On our welding robot the torch bracket has to sit 26 mm ahead of the tool flange. Something must fill that space, carry the load and keep both sides in line.

The flange has a Ø50 face with a Ø25 recess 6 mm deep, four M6 threads on Ø40, and a 6 mm pin hole on the same circle, midway between two of them. The bracket's back has a Ø25 recess 5 mm deep, a matching pin hole and holes for long M6 screws. Its round end is Ø78.

The same piece shows the twist axis's zero. A setting bar lies on a wrist face 39 mm from the axis, and its 4 mm pin must enter this piece 17 mm ahead of the flange, 8 mm off the centre plane. Seen from the bracket at zero, with the flange's pin hole to the right, that face lies below the axis and the bar's pin left of centre.

Peak loads are 15 N m twist and 35 N m bending. Make 400 a year.

The disc and its spigots are round and centred on one axis, and only the six holes lie off it, so it is a turned and drilled piece, cut from a slug of 6061-T6 to save weight at the end of the arm.

It is a Ø78 disc, 26 mm thick, with a 24.97 mm spigot 4 mm long on each side. Both spigots stop short of their recess floors, so the flat faces carry the load. Four 6.6 mm holes let the long screws clamp bracket, adapter and flange in one stack. At 15 N m they share 15 / 0.020 = 750 N by friction. One 6 mm reamed hole runs right through, so a single long dowel clocks all three pieces.

The diameter follows from the bracket's end and the setting bar. At Ø78 the rim comes within 1 mm of the bar's face, so its pin enters the 4 mm hole directly. That hole is blind and misses the screws.

The part in CadQuery (millimetres):

```python
"""Torch adapter. z runs forward along the twist axis from the wrist centre, 120 mm behind the tool flange; x points to the pin hole."""

import cadquery as cq

FLANGE = 120  # wrist centre to the tool flange
FIT = 0.03  # a pilot is this much under its bore
EDGE = 0.4  # chamfer on turned edges
CLEAR = {3: 3.4, 4: 4.5, 5: 5.5, 6: 6.6, 8: 9, 10: 11, 12: 13.5, 16: 18}
SMALL_ZERO_PIN = 4

BODY_HALF = 39
ADAPTER_ZERO = (-8, -BODY_HALF, 137)
ZERO_DEPTH = 6
RETAINER_D = 78
TOOL_RECESS = 25
TOOL_SCREWS = 40
TOOL_PIN = (20, 0)
BRACKET_Z = 146


def turned(d, low, high):
    """A disc of diameter d between two heights, with its edges chamfered."""
    return (
        cq.Workplane("XY", origin=(0, 0, low))
        .circle(d / 2)
        .extrude(high - low)
        .edges("%CIRCLE")
        .chamfer(EDGE)
    )


def drill(d, depth):
    """A drill entering along +y at the zero mark, ending in its point."""
    return (
        cq.Workplane("XY", origin=ADAPTER_ZERO)
        .polyline([(0, 0), (d / 2, 0), (d / 2, depth), (0, depth + 0.18 * d)])
        .close()
        .revolve(360, (0, 0, 0), (0, 1, 0))
    )


bracket_face = cq.Workplane("XY", origin=(0, 0, BRACKET_Z))

adapter = (
    turned(RETAINER_D, FLANGE, BRACKET_Z)
    .union(turned(TOOL_RECESS - FIT, FLANGE - 4, BRACKET_Z + 4))
    .copyWorkplane(bracket_face)
    .polarArray(TOOL_SCREWS / 2, 45, 360, 4)
    .hole(CLEAR[6], BRACKET_Z - FLANGE)
    .copyWorkplane(bracket_face)
    .pushPoints([TOOL_PIN])
    .hole(6, BRACKET_Z - FLANGE)
    .cut(drill(SMALL_ZERO_PIN, ZERO_DEPTH + 1))
)

result = adapter
```
